A robot's small camera head pans on one 9 g servo and tilts on another, and this part joins the two. Datum: the pan axis, with z = 0 on the underside of the pan servo's horn, x forward and y left; the horn lies on this part, with its 7.2 mm hub pointing down and M2 screws at y = ±12.5. The tilt axis runs along y at x = 15.5, z = 22.8; the tilt servo sits inside on the right and shows a collar of 11.6 mm on that axis and, on a line through it that rises forward at 60 degrees, a 5.6 mm gear cover 6.6 mm below and M2 ear screws 19.2 mm below and 8.6 mm above; on the left an M3 screw is the pivot. The camera's hood swings outside, its inner faces at y = ±22.8; each servo stalls at 0.18 N m, and 2,000 are needed a year.

The head has to turn about two crossed axes inside a hood 45.6 mm wide. A U of thin sheet does that: a floor under the pan horn and two walls up to the tilt axis. It is cut and folded from 1.2 mm 5052 and measures 37 mm outside, which leaves 4.3 mm to the hood on each side.

The floor has a 7.5 mm hole for the horn's hub and two for its screws. At stall these carry 0.18 / 0.025 = 7 N each, so thin sheet is enough.

The right wall has a 12 mm hole for the collar, which runs into a 6 mm one for the gear cover, and two for the ear screws. The left wall has only the 3.4 mm pivot hole. Both walls lean forward to a round crown of 9.5 mm radius, centred 3 mm above the tilt axis. Centred on the axis, it would be cut open by the upper ear screw's hole, which reaches 9.7 mm.

The model, in CadQuery:

```python
"""Yoke."""

from math import acos, atan2, cos, degrees, dist, radians, sin
import cadquery as cq

SHEET = 2
HEAD_SHEET = 1.2
M3_HOLE = 3.4
HULL_TOP = 79
POST_LENGTH = 75
DECK_TOP = HULL_TOP + POST_LENGTH + SHEET
MICRO_SERVO = dict(length=23.4, width=12.2, ears=32.3, up=6.5, down=15.9, axis=6.4, collar=11.6, collar_high=4)
MICRO_EAR_HOLES, MICRO_COVER_X, MICRO_COVER_D = [(-19.2, 0), (8.6, 0)], -6.6, 5.6  # micro servo, 27.8 apart
MICRO_HORN_FACE = 13.2
MICRO_HUB_D = 7.2
PAN_X, TILT = 22.5, (38, 192)
PAN_HORN_SCREWS = (-12.5, 12.5)
TILT_SERVO_ANGLE = 60
YOKE_HALF, YOKE_REAR, YOKE_FRONT, YOKE_CROWN_R, YOKE_CROWN_UP = 18.5, -13, 12, 9.5, 3
YOKE_FLOOR = DECK_TOP + MICRO_HORN_FACE


def polar(r, angle, about=(0, 0)):
    return about[0] + r * cos(radians(angle)), about[1] + r * sin(radians(angle))


def side_plane(y):
    """A plane across y on which a sketch's coordinates are x and z; it faces -y."""
    return cq.Workplane("XZ", origin=(0, y, 0))


def tangent(point, centre, r, way):
    """Where the line from point touches a circle; way 1 leaves the circle on its left."""
    return polar(r, degrees(atan2(point[1] - centre[1], point[0] - centre[0]) + way * acos(r / dist(point, centre))), centre)


YOKE_AXIS = (TILT[0] - PAN_X, TILT[1] - YOKE_FLOOR)
YOKE_SCREWS = [polar(x, TILT_SERVO_ANGLE, YOKE_AXIS) for x, _ in MICRO_EAR_HOLES]


def make_yoke():
    """z = 0 on its floor, at the pan axis."""
    t = HEAD_SHEET
    half = YOKE_HALF - 2 * t

    # floor with the bend along each side
    yoke = (
        cq.Workplane("YZ", origin=(YOKE_REAR, 0, 0))
        .moveTo(-half, -t)
        .lineTo(half, -t)
        .threePointArc(polar(2 * t, -45, (half, t)), (half + 2 * t, t))
        .lineTo(half + t, t)
        .threePointArc(polar(t, -45, (half, t)), (half, 0))
        .lineTo(-half, 0)
        .threePointArc(polar(t, -135, (-half, t)), (-half - t, t))
        .lineTo(-half - 2 * t, t)
        .threePointArc(polar(2 * t, -135, (-half, t)), (-half, -t))
        .close()
        .extrude(YOKE_FRONT - YOKE_REAR)
    )
    yoke = yoke.cut(cq.Workplane("XY").circle(MICRO_HUB_D / 2 + 0.15).extrude(-t))
    yoke = yoke.cut(cq.Workplane("XY").pushPoints([(0, y) for y in PAN_HORN_SCREWS]).circle(1.1).extrude(-t))

    rear, front = (YOKE_REAR, t), (YOKE_FRONT, t)
    crown = (YOKE_AXIS[0], YOKE_AXIS[1] + YOKE_CROWN_UP)
    for side in (-1, 1):
        cheek = (
            side_plane(side * (YOKE_HALF - t / 2))
            .moveTo(*rear)
            .lineTo(*front)
            .lineTo(*tangent(front, crown, YOKE_CROWN_R, 1))
            .threePointArc(polar(YOKE_CROWN_R, 90, crown), tangent(rear, crown, YOKE_CROWN_R, -1))
            .close()
            .extrude(t / 2, both=True)
            .pushPoints([YOKE_AXIS])
            .circle((MICRO_SERVO["collar"] + 0.4 if side < 0 else M3_HOLE) / 2)
            .extrude(t, both=True, combine="cut")
        )
        if side < 0:
            cheek = (
                cheek.pushPoints([polar(MICRO_COVER_X, TILT_SERVO_ANGLE, YOKE_AXIS)])
                .circle(MICRO_COVER_D / 2 + 0.2)
                .extrude(t, both=True, combine="cut")
                .pushPoints(YOKE_SCREWS)
                .circle(1.1)
                .extrude(t, both=True, combine="cut")
            )
        yoke = yoke.union(cheek)
    return yoke


result = make_yoke()
```
